This cover closes the rear of a servo motor over its encoder and carries the signal connector. Measure from the housing's rear face and the shaft's axis. A 51.8 mm spigot stands 5.5 mm out of that face, with a 2 mm O-ring on a 49 mm groove floor, 1.5 to 4.15 mm from the face. M3 threads lie at ±26.7 mm across and ±16.2 mm up. The housing is 59 mm square there, with open corners for mounting screws. The encoder is 47 mm across and its wires reach 16.5 mm back. The connector's 20 × 40 mm plate sits 29.3 mm above the axis, centred 11 mm back, with 2.6 mm tapping screws at ±6.7 and ±16.2 mm and a 15 × 1.5 mm gasket round its 8.6 mm tail. Coolant must stay out at up to 115 °C. We need 20,000 a year.

A cast cover would need machining for the O-ring and the connector. Injection moulded in glass-filled PBT, it comes out finished, with one slide forming the connector's seat and screw holes.

The bore is 52 mm, which leaves 1.5 mm for the 2 mm O-ring and squeezes it by 25%. It stays straight to the end of the ring's groove and only then takes 1° of draft. A chamfer at the mouth leads the ring in.

The cover is 21 mm long with a 2.4 mm end wall, so its inside reaches 18.6 mm and clears the wires by 2 mm. Four lugs, 5 mm thick, take the M3 screws, and recesses above them clear the heads. On top, a recess 1.2 mm deep squeezes the 1.5 mm gasket by 20% when the plate lands. Pilot holes of 2.1 mm suit the tapping screws. The two lower corners are cored to walls of about 2 mm, so that they don't sink.

The model, in build123d:

```python
"""Encoder cover."""

import math
from build123d import *

ON_BASE = (Align.CENTER, Align.CENTER, Align.MIN)
HANGING = (Align.CENTER, Align.CENTER, Align.MAX)
CLEARANCE = {2: 2.4, 2.5: 2.9, 3: 3.4}
FRAME = 60
FLANGE_T = 6
TIE_X, TIE_Y = 26.7, 16.2  # the M3 screws of flange and cover
COVER_CORD = 2
COVER_GROOVE_W = 2.65
GROOVE_FROM = 1.5
GASKET_ROOM = 1.2
HOUSING_L = 53
SEAM_AT = FLANGE_T + HOUSING_L
BODY_DRAFT = 0.5
NECK, LEDGE = 20, 19.7  # half widths that the corner grooves leave
FLUTE_R, EDGE_R = 4.3, 1.5
PAD_Y = 29.3
COVER_L = 21
COVER_LUG = 5
COVER_BORE, COVER_END_T = 52, 2.4
COVER_TOP = PAD_Y
COVER_EDGE = 0.5
RECESS_X, RECESS_Y, RECESS_R = 23.4, 12.3, 3.6
COVER_WALL = 1.7  # beside the cored corners
TOP_CORES = [(9.9, 3.3, 16, 3), (12, 5.2, 6.4, 4.6)]  # from across, width, length, depth
SIGNAL_AT = 70
PLATE_SCREWS = [(x, y) for x in (-6.7, 6.7) for y in (-16.2, 16.2)]
PLATE_PILOT = (2.1, 6.6)
SIGNAL_HOLE = 9
SIGNAL_RECESS_D = 17.6


def slope(length, angle):
    return length * math.tan(math.radians(angle))


def four(x, y):
    return [(x, y), (-x, y), (-x, -y), (x, -y)]


def half_section(*points):
    """A closed outline of (radius, z) points, to be revolved about z."""
    with BuildSketch(Plane.XZ) as section:
        with BuildLine():
            Polyline(*points, close=True)
        make_face()
    return section.sketch


def body_outline(inset, recessed=False):
    """The section of housing and cover, narrowed by the draft; recessed for the cover's screw heads."""
    side = FRAME - 2 * inset
    with BuildSketch() as outline:
        Rectangle(side, 2 * (LEDGE - inset))
        Rectangle(2 * (NECK - inset), side)
        corners = outline.vertices().sort_by_distance((0, 0, 0))
        fillet(corners[:4], FLUTE_R + inset)
        fillet(outline.vertices().sort_by_distance((0, 0, 0))[-8:], EDGE_R - inset)
        if recessed:
            with Locations(*four(RECESS_X + FRAME / 4, RECESS_Y + FRAME / 4)):
                RectangleRounded(FRAME / 2, FRAME / 2, RECESS_R, mode=Mode.SUBTRACT)
            crests = [v for v in outline.vertices() if abs(abs(v.X) - RECESS_X) < 1e-4 and abs(v.Y) > TIE_Y + 1]
            ledges = [v for v in outline.vertices() if abs(abs(v.X) - side / 2) < 1e-4]
            fillet(crests + ledges, EDGE_R - inset)
    return outline.sketch


def drafted(outline, length, angle):
    """The outline, raised along z with its walls leaning in."""
    with BuildPart() as prism:
        extrude(outline, amount=length)
        draft(prism.faces().sort_by(Axis.Z)[1:-1], Plane.XY, angle)
    return prism.part


def cover_room():
    """What the mould's core leaves open in the cover"""
    depth, bore, lead, sealing = COVER_L - COVER_END_T, COVER_BORE / 2, 0.3 * COVER_CORD, GROOVE_FROM + COVER_GROOVE_W
    inset = slope(HOUSING_L + COVER_L, BODY_DRAFT) + COVER_WALL
    with BuildPart() as room:
        revolve(half_section((0, 0), (bore + lead, 0), (bore, 2 * lead), (bore, sealing), (bore - slope(depth - sealing, 1), depth), (0, depth)), Axis.Z)
        fillet(room.edges().group_by(Axis.Z)[-1], 1)
        # the two lower corners are cored from the rim, outside the seal
        with BuildSketch(mode=Mode.PRIVATE) as corners:
            with Locations((0, inset - FRAME / 2)):
                Rectangle(2 * (NECK - inset), FRAME / 6, align=(Align.CENTER, Align.MIN))
            Circle(COVER_BORE / 2 + COVER_WALL, mode=Mode.SUBTRACT)
            fillet(corners.vertices(), 1.4)
        for corner in corners.faces():
            add(drafted(corner, depth, BODY_DRAFT))
    return room.part


def cover_top_plane():
    return Plane((0, COVER_TOP, SIGNAL_AT - SEAM_AT), x_dir=(0, 0, 1), z_dir=(0, 1, 0))


def cover_top_holes():
    """What the mould's slide leaves open under the signal receptacle"""
    top = cover_top_plane()
    with BuildPart() as holes:
        with Locations(top):
            Cone(SIGNAL_HOLE / 2 - slope(5, 1), SIGNAL_HOLE / 2, 5, align=HANGING)
            Cylinder(SIGNAL_RECESS_D / 2, GASKET_ROOM, align=HANGING)
            with Locations(*PLATE_SCREWS):
                Cone(PLATE_PILOT[0] / 2 - 0.06, PLATE_PILOT[0] / 2, PLATE_PILOT[1], align=HANGING)
        for across, width, length, depth in TOP_CORES:
            with BuildSketch(top):
                with GridLocations(0, 2 * across + width, 1, 2):
                    RectangleRounded(length, width, 1)
            extrude(amount=-depth, taper=1)
    return holes.part


def cover_outside():
    inset = slope(HOUSING_L, BODY_DRAFT)
    with BuildPart() as outside:
        add(drafted(body_outline(inset, recessed=True), COVER_L, BODY_DRAFT))
        add(drafted(body_outline(inset), COVER_LUG, BODY_DRAFT))
        # the seat of the signal receptacle is square to its screws
        split(bisect_by=cover_top_plane(), keep=Keep.BOTTOM)
        fillet(outside.faces().sort_by(Axis.Z)[-1].edges(), COVER_EDGE)
    return outside.part


with BuildPart() as cover:
    add(cover_outside())
    add(cover_room(), mode=Mode.SUBTRACT)
    add(cover_top_holes(), mode=Mode.SUBTRACT)
    with Locations(*four(TIE_X, TIE_Y)):
        Cone(CLEARANCE[3] / 2, CLEARANCE[3] / 2 - 0.05, COVER_LUG, align=ON_BASE, mode=Mode.SUBTRACT)

result = cover.part
```
